Output shaft for a small stepper motor, 500,000 a year. Datum: the middle of the rotor magnet at z = 0, output end toward +z.

Two bronze bushings of 2.02 mm bore carry it, from z = 7.1 to 10.3 and from −7.1 to −10.3. A plastic hub is moulded round it from −6.2 to 6.8 and must neither slip nor turn under 20 mN m. Nylon washers of 1.95 mm bore are pushed on from both ends.

The customer presses on a 6 mm long pinion, bored for 2 mm h6, which starts no lower than z = 11.5. It pulls sideways with 3 N at z = 15.8. Speed is up to 750 rpm, for 2,000 hours.

A hard push can move the rotor 0.45 mm toward −z. Even then the shaft must not stick out of the rear bushing. Keep the output end below z = 19.

Strength isn't the issue: 3 N at 7.1 mm from the middle of the front bushing bends it with 27 MPa. Wear and fit are, so the shaft is stainless 420, hardened, with both journals ground to 2 mm h6. The bushings then have about 0.02 mm of clearance and the pinion its standard fit.

It is cut from wire and pointed, which wastes almost nothing. It runs from z = −9.7 to 17.8, 27.5 mm in all. The front end carries the whole pinion with 0.3 mm to spare. The rear end lies 0.6 mm inside the bushing's outer face, so it stays inside after a 0.45 mm push.

A knurl 2.2 mm across and 8 mm long in the middle holds the hub. At 20 mN m it puts only about 0.3 MPa of shear into the plastic. It lies between the bushings, since it couldn't pass through them. Chamfers of 0.3 mm at both ends lead in the washers, bushings and pinion.

The model, in CadQuery:

```python
"""Shaft. z = 0 in the middle of the knurl, which the hub is moulded on."""

import cadquery as cq

SHEET = 0.8                     # thickness of the motor's sheet steel
CUP_H = 8
SHAFT_D = 2                     # 2 h6, for a pressed-on pinion
SHAFT_L = 27.5
SHAFT_OUT = 9                   # beyond the motor's mounting face, which lies at z = 8.8
SHAFT_CHAMFER = 0.3
KNURL_D, KNURL_L = 2.2, 8
SHAFT_FRONT = CUP_H + SHEET + SHAFT_OUT
SHAFT_REAR = SHAFT_FRONT - SHAFT_L

knurl = cq.Workplane("XY").circle(KNURL_D / 2).extrude(KNURL_L / 2, both=True)

result = (
    cq.Workplane("XY", origin=(0, 0, SHAFT_REAR))
    .circle(SHAFT_D / 2)
    .extrude(SHAFT_L)
    .edges("%CIRCLE")
    .chamfer(SHAFT_CHAMFER)
    .union(knurl)
)
```
